This part holds a stack of disks on a motor hub by friction. The stack weighs 140 g and must not slip in a 200 g sideways knock; take friction as 0.15 at its top and bottom faces.

Heights are from the hub's top land, which runs from 18.6 to 24.96 mm diameter. The top disk's upper face is at +0.05 mm. Its bore is 25 mm, and it is backed from below out to 32 mm. The land has six M2 threads on a 21 mm circle, for screws with heads 3.8 mm wide and 0.4 mm high. A spigot of 11.94 mm diameter rises to +0.6 mm. A fixed cover lies at +1.6 mm, and head beams can sweep in to a 33 mm circle. The hub turns at 7,200 rpm. Yearly need: 2,000,000.

The knock gives 0.14 × 200 × 9.81 = 275 N. Two faces at 0.15 then need 275 / 0.3 = 920 N of clamping.

A flat rigid plate would make that force depend on a few hundredths of height error. The part is therefore a spring: a disc of 301 stainless, 0.8 mm thick, stamped with its middle raised by 0.15 mm. The disk stands 0.05 mm above the land, so the rim is bent by 0.2 mm when the screws seat the middle. That should give about 1,150 N, an estimate still to be tested. The seat on the land fixes the deflection, whatever the screw torque.

The outside is 31 mm, and the rim bears from 26.8 mm outward, where the disk is backed. A 12 mm bore centres on the spigot, and the six holes are 2.2 mm. Clamp and screw heads reach +1.2 mm, 0.4 mm below the cover.

The model, in FreeCAD:

```python
"""Disk clamp. A dished spring, drawn free. z = 0 is the underside of its rim; the underside of its middle, at z = 0.15, comes to rest on the hub's land. The screws seat it there; its rim then presses with an estimated 1150 N."""

import math

import FreeCAD as App
import Part
from FreeCAD import Vector

CLAMP_D, CLAMP_BORE, CLAMP_T, CLAMP_R, CLAMP_HOLE = 31.0, 12.0, 0.8, 10.5, 2.2
DISH_D = 26.5
DISH_H = 0.15

profile = Part.makePolygon([
    Vector(CLAMP_BORE / 2, 0, DISH_H),
    Vector(DISH_D / 2, 0, DISH_H),
    Vector(DISH_D / 2 + DISH_H, 0, 0),
    Vector(CLAMP_D / 2, 0, 0),
    Vector(CLAMP_D / 2, 0, CLAMP_T),
    Vector(DISH_D / 2 + DISH_H, 0, CLAMP_T),
    Vector(DISH_D / 2, 0, CLAMP_T + DISH_H),
    Vector(CLAMP_BORE / 2, 0, CLAMP_T + DISH_H),
    Vector(CLAMP_BORE / 2, 0, DISH_H),
])
clamp = Part.Face(profile).revolve(Vector(0, 0, 0), Vector(0, 0, 1), 360)

screw_holes = []
for i in range(6):
    angle = math.radians(i * 60)
    center = Vector(CLAMP_R * math.cos(angle), CLAMP_R * math.sin(angle), 0)
    screw_holes.append(Part.makeCylinder(CLAMP_HOLE / 2, CLAMP_T + DISH_H, center))

result = clamp.cut(screw_holes)
Part.show(result)
```
